- Two of these side plates, with a cable sheave between them, form a weight that keeps a 36 mm cable bundle taut. It slides up and down in a post.
- The complete weight should be about 7.5 kg, of which the bought parts make up 1.9 kg.
- Datum: the sheave's axle, an M10 bolt. The plates stand 64 mm apart.
- Sheave: 270 mm across. The bundle runs under it and reaches 146 mm from the axle.
- A second M10 bolt ties the plates below, through a 16 mm spacer.
- Each plate carries one guide shoe on its outside, upright in line with the axle: 100 x 30 mm, with a 10.5 mm spigot in its middle and two M5 screws 70 mm apart.
- The assembled weight enters through an opening 360 mm high.
- 400 plates a year. Our deburring drum takes pieces up to 300 mm long.

These plates are ballast as well as structure, so plain steel does both jobs. In 6 mm S235, 240 x 259 mm weighs 2.9 kg. Two plates and the bought parts come to 7.7 kg.

The plate runs from 74 mm above the axle to 185 mm below it. With the sheave's upper rim at 135 mm the whole weight is 320 mm high, and passes the 360 mm opening.

I put the tie bolt 158 mm below the axle. Its spacer then clears the bundle by 158 − 8 − 146 = 4 mm, so the bundle can't leave the groove there. The shoe sits halfway between the bolts. Its spigot takes a third 11 mm hole, and its screws go into M5 threads through the plate.

Laser cutting makes outline and plain holes; only the two threads need a jig. At 259 mm long, with 20 mm corners, the plate can be tumbled before painting.

The model, in FreeCAD:

```python
"""Take-up weight."""

import math
import FreeCAD as App
import Part
from FreeCAD import Vector

CLEAR = {3: 3.4, 4: 4.5, 5: 5.5, 6: 6.6, 8: 9, 10: 11, 16: 18, 20: 22}  # ISO 273, medium


def polar(radius, angle):
    return radius * math.cos(math.radians(angle)), radius * math.sin(math.radians(angle))


def ring(d, count, start=0):
    """The points of a bolt circle."""
    return [polar(d / 2, start + 360 * k / count) for k in range(count)]


# The plate is tumbled, and drawn with sharp edges.
# The axle is drawn on the origin, with y up. Its height above the floor in the
# drawing of the whole product, 1310, is one position of its slide, and isn't used here.
WEIGHT = {"wide": 240, "t": 6, "top": 74, "bolts": 158, "edge": 27}
SHOE = {"screws": 70}


def pad(middle, size, radius, thickness):
    """A rectangular plate with round corners."""
    corner = Vector(middle[0] - size[0] / 2, middle[1] - size[1] / 2, 0)
    box = Part.makeBox(size[0], size[1], thickness, corner)
    upright = [e for e in box.Edges if e.BoundBox.ZLength > thickness / 2]
    return box.makeFillet(radius, upright)


def drill(x, y, d, depth):
    """A drill through a plate that lies on the XY plane."""
    return Part.makeCylinder(d / 2, depth + 2, Vector(x, y, -1))


w = WEIGHT
high = w["top"] + w["bolts"] + w["edge"]
weight = pad((0, w["top"] - high / 2), (w["wide"], high), 20, w["t"])

holes = [drill(0, y, CLEAR[10], w["t"]) for y in (0, -w["bolts"] / 2, -w["bolts"])]
# Tapped holes, M5, through, for the screws of the shoe
holes += [drill(x, y - w["bolts"] / 2, 5, w["t"]) for x, y in ring(SHOE["screws"], 2, 90)]

result = weight.cut(holes)
Part.show(result)
```
